Between a lifter's tilting links and its turning glass frame sits a bracket, and this is the plate that ties the bracket together. From the turning axis, it joins a central boss with a 66 mm spigot, two upright cheeks whose inner faces stand 64 mm to each side and run from 70 mm below to 135 mm above, and a lock housing with an M24 × 1.5 thread centred 90 mm above. A 96 mm hub turns 3 mm from its glass-side face. With the pane flat it carries 11 kN along the axis plus 490 N m of tipping; with the pane upright, 11 kN across the axis, 88 mm from that face; and 5.4 kN sideways at the lock. The yearly need is 150, for outdoor use.

With the pane flat, the boss pulls the plate like a beam between the cheeks. The worse side takes 5.5 kN + 490 / 0.128 = 9.3 kN, acting 31 mm from the cheek. On the 94 mm of plate left beside the boss and the lock's hole, 12 mm thick, that is about 128 MPa. S355 carries it and welds well to boss and cheeks. The upright pane tips the boss in the plate; that case is still to be proved under a test load.

The outline is a plain 128 × 184 mm rectangle, so laser cutting gives it with no tooling. Its edges meet the inner faces of the cheeks along their full length for welding. The top edge lies 114 mm above the axis, which leaves 12 mm of steel over the lock's thread. The boss hole is 66.3 mm, an easy fit before welding. The lock's hole is cut small and tapped after welding, so that heat cannot spoil the thread or its place.

The part in build123d (millimetres):

```python
"""Swivel base."""

from build123d import *

INDEX_R = 90
BASE_LOW = -70
BASE_HIGH = 114
BOSS_SEAT = 66
PLATE_T = 12  # cheeks, links and swivel base
CHEEK_IN = 64
LOCK_THREAD = 24

with BuildPart() as base:
    with BuildSketch():
        with Locations((0, BASE_LOW)):
            Rectangle(2 * CHEEK_IN, BASE_HIGH - BASE_LOW, align=(Align.CENTER, Align.MIN))
        Circle(BOSS_SEAT / 2 + 0.15, mode=Mode.SUBTRACT)
        with Locations((0, INDEX_R)):
            Circle(LOCK_THREAD / 2, mode=Mode.SUBTRACT)
    extrude(amount=PLATE_T)

result = base.part
```
